Design one half of the 56 mm round cover of a snake robot's link. Its twin is the same piece turned 180° about the body line. 140 a year.

Origin on the servo's axis (z); x to the tail, y outward.
- Servo flank at y = 14.25, with M2.5 threads 3 mm deep at x = −8, z ±6.
- The servo's faces lie at z ±17, and its nose at x = 11.25. A 20.5 mm disc turns on each face, out to z ±19.2. On one face the link board, with its socket, reaches 20 mm from the body line, between x = −37 and −18.6.
- The next link swings ±90° about z. Its six teeth, 2.3 mm wide at z ±2.65, ±7.95 and ±13.25, sweep outside a 28.8 mm ball and reach within 17 mm of the axis plane.
- Its arms and their covers swing within 16 mm of the axis, beyond z ±19.2.
- Ahead, toothed covers end at x = −39.2; their heels reach on inside the tube to x = −37.2, at z 13 to 20.3 on each side. Between them lies a 26 mm wide metal arm, outer face at y = 21.2, with a 5 mm wide bundle of wires along its middle up to y = 25. The arm's cover ends at x = −49.
- A rung presses anywhere with 110 N and drags sideways with 33 N.

The shell must be a smooth tube to a rung and an open comb to the next link's teeth. It ends in a 28 mm ball round the joint, with six 3 mm slots that leave 0.35 mm beside each tooth.

Five fins remain between the slots. Two of them stop short, because the servo screws lie under them and need a way in. A web just below the sweep of the teeth ties all five to each other and to the pad on the servo; it is hollow under a 45° roof, to save weight.

I have it vacuum-cast in rigid polyurethane, in silicone moulds, with mostly 2 mm walls. The teeth leave the fins only 2.3 mm of width, and I estimate 46 MPa at an outer fin's root. In ABS printed seam down, this stress would pull across the layers, which bear about 25 MPa: the fin would be nearly twice overloaded, and full load might chip it. Sintered nylon bears about 48 MPa, which leaves next to nothing in hand. A casting has no layers, and I order a resin with a tensile strength of at least 70 MPa, which gives a factor of 70 / 46 = 1.5 at full load.

A mould lasts for about 20 castings, so 140 a year take seven. At 1.2 g/cm³ a half weighs 13.9 × 1.2 = 17 g, 2 g more than in ABS. The resin doesn't melt, so the knurled insert is glued in with epoxy.

The cheeks stop 16.8 mm from the axis, where the arms swing. In front a tongue stands on the metal arm with a leg to each side of the wires. Each half has one seam screw and one insert, so twins fit.

The model, in CadQuery:

```python
"""Link shell. One of the two like halves of a link."""

import math
import cadquery as cq

PITCH = 70  # from the joint before to this one; BASE_X, COLLAR_X, LEDGE_END and EAR_END count from the joint before
BODY_R = 28
WALL = 2
GAP = 0.8  # between the shells of two links
SLIP = 0.3  # between a cast face and what it goes over
SNUG = 0.2  # the same, where it leans on it under load
M2_BORE = 4.4
M25_CLEAR = 2.7
M2_LOOSE = 2.4
M2_INSERT_D, M2_INSERT_L = 3, 3
SERVO_W = 28.5
SIDE_X = (-8, -32)
SIDE_Z = 6
DISC_D = 20.5
DISC_SPAN = 38
IDLER_IN = 0.4
DISC_Z = (DISC_SPAN + IDLER_IN) / 2
SHEET, BEND_R = 2, 2
ARM_W = 26
BASE_X = 29
ARM_Z = DISC_Z + SHEET
SIDE_GRIP = 2.5  # under a 5 mm screw: one diameter engages, and the tip stays 0.5 off the hole's floor
SLOT, TOOTH, TEETH = 3, 2.3, 6  # a fin is as thin as a tooth: it is cast, as printed layers would part at its root
COMB_Z = [(i - (TEETH - 1) / 2) * (SLOT + TOOTH) for i in range(TEETH)]
TOOTH_ROOT = 1.1
SLOT_END, SLOT_FLOOR, FIN_R = -4, SERVO_W / 2 + SIDE_GRIP, 22
SLOT_LAND = 0.8  # the outer slots' sharp edges are cut back to a land, which clears the teeth's round roots at full swing
BAND_Z, BAND_WALL = 18.5, 1.2  # the smooth band round the servo's nose
POCKET_X, POCKET_ROUND, PAD_X = -10.7, 2.5, (-14, -2.4)  # two fins stop short over the screws, where their slots join in a U
SHORT_FIN_Z = SLOT + TOOTH
WEB_GAP, WEB_SLOPE = 0.9, 45  # a web ties the fins to each other and to the pad, just under the sweep of the teeth
HOLLOW_X, HOLLOW_Y, HOLLOW_W = -12.3, 21.5, 20  # the web is hollow from inside, under a pointed roof
COLLAR_X = BASE_X + SHEET  # where a link's tube begins
LEDGE_END = BASE_X - BEND_R  # the tongue of a half leans on the bracket's arm
SWEEP_R = BODY_R + GAP
SLOT_R = SWEEP_R + 0.4  # the slots' round ends clear the corners of the teeth
EAR_R = 16
EAR_END = 21
EAR_GAP = 0.5
EAR_SOLE_R = ARM_W / 2 - SLIP
WAY_W, WAY_Z = 7.6, 25.3  # the wires' way under ear and tongue
CHEEK_X, CHEEK_WALL, CHEEK_RAMP_Z = -(EAR_R + GAP), 1.6, 23.5
SEAM_X, SEAM_Z, SEAM_BOSS_W, SEAM_BOSS_Z, SEAM_GRIP = -35, 24, 8, 20.5, 2  # screws between the halves
SEAM_LIP = 6  # above it a screw's sink is open to the side, so that its wall ends blunt
FAR = 4 * BODY_R  # longer than any piece of the robot, for cuts that go right through
SIDES = (1, -1)


def across_x(x):
    """A workplane square to the body line: its x and y are the frame's y and z."""
    return cq.Workplane("YZ", origin=(x, 0, 0))


def across_y(y):
    """A workplane facing +y: its x and y are the frame's z and x."""
    return cq.Workplane("ZX", origin=(0, y, 0))


def capsule(start, radius):
    """Half section of a tube that runs from start to the joint's axis and ends there in a ball."""
    middle = radius * math.sqrt(0.5)
    return (
        cq.Workplane("XY")
        .moveTo(start, 0)
        .lineTo(start, radius)
        .lineTo(0, radius)
        .threePointArc((middle, middle), (radius, 0))
        .close()
    )


def rod(radius):
    """A long cylinder on the body line."""
    return cq.Workplane("ZY", origin=(FAR / 2, 0, 0)).circle(radius).extrude(FAR)


def cones(z, radius, end_radius, height):
    """A cone that widens outward from z, and its twin on the other side of the body line."""
    cone = cq.Solid.makeCone(radius, end_radius, height, cq.Vector(0, 0, z), cq.Vector(0, 0, 1))
    return cq.Workplane(obj=cone).mirror("XY", union=True)


def side_boxes(x, z):
    """Room beyond x and, on both sides of the body line, beyond z."""
    return (
        cq.Workplane("XY")
        .pushPoints([(x, 0, s * (z + BODY_R / 2)) for s in SIDES])
        .box(FAR, FAR, BODY_R, centered=(False, True, True))
    )


def slotted_half(start):
    """Half of a link's tube from start to the joint, with its slots, web, band, cheeks and screw seats."""
    ramp = BODY_R + 1 - CHEEK_RAMP_Z
    fins = (
        across_y(0)
        .circle(SLOT_R + WALL)
        .extrude(BODY_R)
        .intersect(across_y(0).moveTo(0, PAD_X[1] - FAR / 2).rect(2 * COMB_Z[-1], FAR).extrude(BODY_R))
        .cut(rod(FIN_R))
    )

    floors = [(z, math.sqrt(SWEEP_R**2 - (abs(z) + TOOTH / 2) ** 2) - WEB_GAP) for z in COMB_Z]
    grooves = (  # a round floor for each slot
        across_y(0)
        .pushPoints([(z, floor + FAR / 2) for z, floor in floors])
        .rect(SLOT - 2 * TOOTH_ROOT, FAR - 2 * TOOTH_ROOT)
        .offset2D(TOOTH_ROOT)
        .revolve(360, (0, 0, 0), (1, 0, 0))
    )
    run = BODY_R / math.tan(math.radians(WEB_SLOPE))
    wedge = (
        cq.Workplane("XY", origin=(0, SERVO_W / 2, -BODY_R))
        .polyline([(PAD_X[0], 0), (POCKET_X, 0), (POCKET_X, BODY_R), (PAD_X[0] - run, BODY_R)])
        .close()
        .extrude(2 * BODY_R)
    )
    web = (
        cq.Workplane("XY", origin=(0, 0, -(BAND_Z - SNUG)))
        .circle(SLOT_R + WALL)
        .extrude(2 * (BAND_Z - SNUG))
        .cut(grooves)
        .intersect(wedge)
        .intersect(rod(BODY_R - SLIP))
    )

    outer_slots = (
        across_y(SLOT_FLOOR)
        .pushPoints([(s * COMB_Z[-1], SLOT_END - FAR / 2) for s in SIDES])
        .rect(SLOT - 2 * TOOTH_ROOT, FAR - 2 * TOOTH_ROOT)
        .offset2D(TOOTH_ROOT)
        .extrude(BODY_R)
    )
    short_fins = (
        across_y(SLOT_FLOOR)
        .pushPoints([(s * SHORT_FIN_Z, POCKET_X - FAR / 2) for s in SIDES])
        .rect(TOOTH, FAR)
        .extrude(BODY_R)
    )
    slots = (
        across_y(SLOT_FLOOR)
        .pushPoints([(s * SHORT_FIN_Z, SLOT_END - FAR / 2) for s in SIDES])
        .rect(2 * SLOT + TOOTH - 2 * POCKET_ROUND, FAR - 2 * POCKET_ROUND)
        .offset2D(POCKET_ROUND)
        .extrude(BODY_R)
        .cut(short_fins)
        .union(outer_slots)
        .intersect(across_y(SLOT_FLOOR).circle(SLOT_R).extrude(BODY_R))
        .edges("|Y")
        .filter(lambda e: e.Center().x < PAD_X[0])
        .fillet(TOOTH_ROOT)
    )

    room = (
        capsule(start - 1, BODY_R - WALL)
        .revolve(360, (0, 0, 0), (1, 0, 0))
        .cut(side_boxes(CHEEK_X - CHEEK_WALL, BAND_Z - BAND_WALL))
        .cut(cones(CHEEK_RAMP_Z - 1 - WALL, -CHEEK_X, -CHEEK_X + ramp + 1, ramp + 1))  # under the cheeks' slopes
        .cut(fins)
    )
    pad = cq.Workplane("XY", origin=(PAD_X[0], SERVO_W / 2, 0)).box(  # pad that bears on the servo's side
        PAD_X[1] - PAD_X[0], BODY_R, FAR, centered=(False, False, True)
    )
    room = room.cut(pad)
    for side, length in ((1, M2_INSERT_L + 3), (-1, BODY_R)):  # bosses for insert and seam screw; they stand clear over the link board
        room = room.cut(
            across_y(-1)
            .moveTo(side * (SEAM_BOSS_Z + BODY_R / 2), SEAM_X)
            .rect(BODY_R, SEAM_BOSS_W)
            .extrude(length + 1)
        )

    half = (
        capsule(start, BODY_R)
        .revolve(360, (0, 0, 0), (1, 0, 0))
        .cut(room)
        .intersect(cq.Workplane("XY").box(FAR, FAR, FAR, centered=(True, False, True)))
        .cut(side_boxes(CHEEK_X, BAND_Z))  # where arms and ears swing
        .cut(cones(CHEEK_RAMP_Z - 1, -CHEEK_X - 1, -CHEEK_X + ramp, ramp + 1))  # the cheeks slope to the ears
        .cut(cq.Workplane("XY", origin=(0, 0, -FAR / 2)).circle(DISC_D / 2 + 0.5).extrude(FAR))
        .cut(slots)
        .union(web)
    )
    for edge in (z + SLOT / 2 for z in COMB_Z[-2:]):  # lands
        half = half.cut(
            across_y(math.sqrt(BODY_R**2 - (edge + SLOT_LAND) ** 2))
            .pushPoints([(s * edge, POCKET_X - FAR / 2) for s in SIDES])
            .rect(SLOT, FAR)
            .extrude(BODY_R)
            .intersect(across_y(0).circle(SWEEP_R).extrude(FAR))
        )
    drop = HOLLOW_Y - SERVO_W / 2
    hollow = (
        cq.Workplane("XY", origin=(HOLLOW_X, HOLLOW_Y, -HOLLOW_W / 2))
        .polyline([(0, 0), (-drop / math.tan(math.radians(WEB_SLOPE)), -drop), (0, -drop)])
        .close()
        .extrude(HOLLOW_W)
    )
    side_holes = (
        across_y(SLOT_FLOOR - SIDE_GRIP - 0.5)
        .pushPoints([(s * SIDE_Z, SIDE_X[0]) for s in SIDES])
        .circle(M25_CLEAR / 2)
        .extrude(2 * SIDE_GRIP + 1)
    )
    insert_hole = across_y(0).moveTo(SEAM_Z, SEAM_X).circle(M2_INSERT_D / 2).extrude(M2_INSERT_L + 1)
    sink = across_y(SEAM_LIP).moveTo(-BODY_R, SEAM_X).slot2D(2 * (BODY_R - SEAM_Z) + M2_BORE, M2_BORE).extrude(BODY_R)
    return (
        half.cut(hollow)
        .cut(side_holes)
        .cut(insert_hole)
        .copyWorkplane(across_y(BODY_R))
        .pushPoints([(-SEAM_Z, SEAM_X)])
        .cboreHole(M2_LOOSE, M2_BORE, BODY_R - SEAM_GRIP, BODY_R)
        .cut(sink)
    )


front = EAR_END + EAR_GAP - PITCH
comb_l = COLLAR_X - PITCH - front
beside = (  # where the two combs stand
    across_x(front)
    .rect(FAR, FAR)
    .extrude(comb_l)
    .cut(across_x(front).rect(FAR, 2 * EAR_SOLE_R).extrude(comb_l))
)
ledge_l = LEDGE_END - PITCH - front
tongue = (  # the tongue that is left stands over the bracket's arm, on a leg to each side of the wires
    across_x(front)
    .circle(BODY_R - WALL / 2)
    .extrude(ledge_l)
    .intersect(across_x(front).moveTo(ARM_Z + SNUG + FAR / 2, 0).rect(FAR, 2 * EAR_SOLE_R).extrude(ledge_l))
    .cut(across_x(front).rect(2 * WAY_Z, WAY_W).extrude(ledge_l))
)
shell = slotted_half(front).cut(beside).union(tongue)

result = shell
```
